- Locks a drone's folding arm open: it swings round the arm's sleeve and holds it in a half-round cradle.
- Datum: sleeve axis, in the plane across the arm; x away from the cradle, y up.
- Sleeve: radius 24.5 mm, as cast, so it varies. Wear must also be taken up.
- Cradle: outer radius 27.5 mm, on the -x side. Its lugs hold a 4 mm hinge pin at (-5, -33) and leave 25 mm between them along the arm.
- A hand lever turns on a 4 mm pin at (11, 31). Its web is 4.4 mm thick, in the middle of the width, and its hook draws the clasp shut.
- It swings open by 120°, and must stop there against the cradle.
- Load: the sleeve pushes outward with 450 N along x.
- Worked by hand, outdoors; 12,000 a year.

A curved strap with two eyes, a slot and a boss is too much shape to machine 12,000 times a year. It is die cast in A380, parted across the middle of its width, with a slide for the lever's slot. The cored eyes are only drilled to size.

The strap is 24 mm wide, to fit between the lugs, and 3.1 mm thick. It clears the sleeve by 0.4 mm and never bears on it. An M8 set screw through a boss at its middle does, so casting scatter and wear are taken up by one turn of a key.

That puts the whole load at mid-span. As a straight beam between the pins it would see about 7 N m. The boss brings the depth there to 7.6 mm, and even beside the screw hole the stress stays near 90 MPa. A rib 8 mm wide carries the stiffness toward the eyes.

The hinge eye has 0.2 mm of play, while the lever's pin is pressed in. A small heel by the hinge meets the cradle at 120°.

CAD program (CadQuery, mm):

```python
"""Clasp."""

import math
import cadquery as cq

HINGE_R = 24.5
CRADLE_R = 27.5
CLASP_W = 24
CLASP_R = 28
CLASP_PIN = (-5, -33)
LEVER_PIN = (11, 31)
PIN_D = 4
CLASP_OPEN = 120
CLASP_CLEAR, ADJUSTER = 0.4, (8, 8)  # the clasp bears on the sleeve through a set screw, which takes up scatter and wear
LEVER_WEB = 4.4
DRAFT = 1.2


def sin(degrees):
    return math.sin(math.radians(degrees))


def cos(degrees):
    return math.cos(math.radians(degrees))


def polar(r, degrees, about=(0, 0)):
    return about[0] + r * cos(degrees), about[1] + r * sin(degrees)


def heading(a, b):
    return math.degrees(math.atan2(b[1] - a[1], b[0] - a[0]))


def touch(centre, r, p, way):
    """Angle at which a tangent from p meets a circle."""
    return heading(centre, p) + way * math.degrees(math.acos(r / math.dist(centre, p)))


def eye(centre, r, *corners):
    """A lug: a round end about centre, with tangents to the first and the last of its other corners, which run anticlockwise."""
    a0, a1 = touch(centre, r, corners[0], -1), touch(centre, r, corners[-1], 1)
    return (
        cq.Workplane("XY")
        .moveTo(*polar(r, a1, centre))
        .threePointArc(polar(r, (a0 + a1) / 2 + 180, centre), polar(r, a0, centre))
        .polyline(list(corners), includeCurrent=True)
        .close()
    )


def pad_both(profile, half):
    """Extrudes a profile to both sides of a parting plane."""
    return profile.extrude(half, taper=DRAFT).mirror("XY", union=True)


def sector(r0, r1, a0, a1, corner=1):
    return (
        cq.Sketch()
        .arc((0, 0), r1, a0, a1 - a0)
        .segment(polar(r1, a1), polar(r0, a1))
        .arc((0, 0), r0, a0, a1 - a0)
        .segment(polar(r0, a0), polar(r1, a0))
        .assemble()
        .vertices()
        .fillet(corner)
    )


def clasp_heel(arm, r):
    """Centre of the heel that meets the cradle when the clasp is open."""
    far = math.hypot(*CLASP_PIN)
    lean = math.degrees(math.acos((far ** 2 + arm ** 2 - (CRADLE_R + r) ** 2) / (2 * far * arm)))
    return polar(arm, heading(CLASP_PIN, (0, 0)) + lean + CLASP_OPEN, CLASP_PIN)


CLASP_SLOT = [
    (LEVER_PIN[1] - 5, LEVER_WEB / 2 + 0.15),
    (LEVER_PIN[1] + 6, LEVER_WEB / 2 + 0.55),
    (LEVER_PIN[1] + 6, -LEVER_WEB / 2 - 0.55),
    (LEVER_PIN[1] - 5, -LEVER_WEB / 2 - 0.15),
]  # in its y and z
ADJUSTER_R = HINGE_R + ADJUSTER[1]


def clasp_pin_lug():
    """The lug has a hollow corner, where its round end meets the web that joins it to the band."""
    r = 4.2
    first, second, hollow = polar(CLASP_R - 0.5, -58), polar(HINGE_R + 1, -70), (2, -28.4)
    a0, a1 = touch(CLASP_PIN, r, first, -1), touch(CLASP_PIN, r, hollow, 1)
    tip = polar(r / cos((a1 - a0) / 2), (a0 + a1) / 2, CLASP_PIN)
    root = (2 * hollow[0] - second[0], 2 * hollow[1] - second[1])
    web = cq.Workplane("XY").polyline([polar(r, a0, CLASP_PIN), first, second, root]).close()
    return pad_both(eye(CLASP_PIN, r, tip), CLASP_W / 2).union(pad_both(web, CLASP_W / 2))


def clasp_casting():
    """The sleeve's axis is z, with 0 at the middle of the clasp's width; x points away from the cradle, y up."""
    band = cq.Workplane("XY").placeSketch(sector(HINGE_R + CLASP_CLEAR, CLASP_R, -76, 76))
    rib = pad_both(cq.Workplane("XY").moveTo(7.5, 0).circle(49 / 2), 4).cut(
        cq.Workplane("XY").circle(CLASP_R - 1.5).extrude(5, both=True)
    )
    boss = cq.Workplane("XY").placeSketch(
        cq.Sketch().push([(ADJUSTER_R - 3.25, 0)]).rect(6.5, 15).reset().vertices().fillet(1.5)
    )
    lever_lug = eye(LEVER_PIN, 4.2, polar(CLASP_R - 1.5, 75), polar(CLASP_R - 1, 48))
    heel = cq.Workplane("XY").moveTo(*clasp_heel(5, 2)).circle(2)
    return (
        pad_both(band, CLASP_W / 2)
        .union(rib)
        .union(pad_both(boss, 7.5))
        .union(clasp_pin_lug())
        .union(pad_both(lever_lug, CLASP_W / 2))
        .union(pad_both(heel, CLASP_W / 2))
        .cut(cq.Workplane("YZ").polyline(CLASP_SLOT).close().extrude(22))
    )


clasp = (
    clasp_casting()
    .cut(cq.Workplane("XY").moveTo(*CLASP_PIN).circle((PIN_D + 0.2) / 2).extrude(CLASP_W, both=True))
    .cut(cq.Workplane("XY").moveTo(*LEVER_PIN).circle(PIN_D / 2).extrude(CLASP_W, both=True))
    .cut(cq.Workplane("YZ", origin=(ADJUSTER_R - 11, 0, 0)).circle(ADJUSTER[0] / 2).extrude(12))
)

result = clasp
```
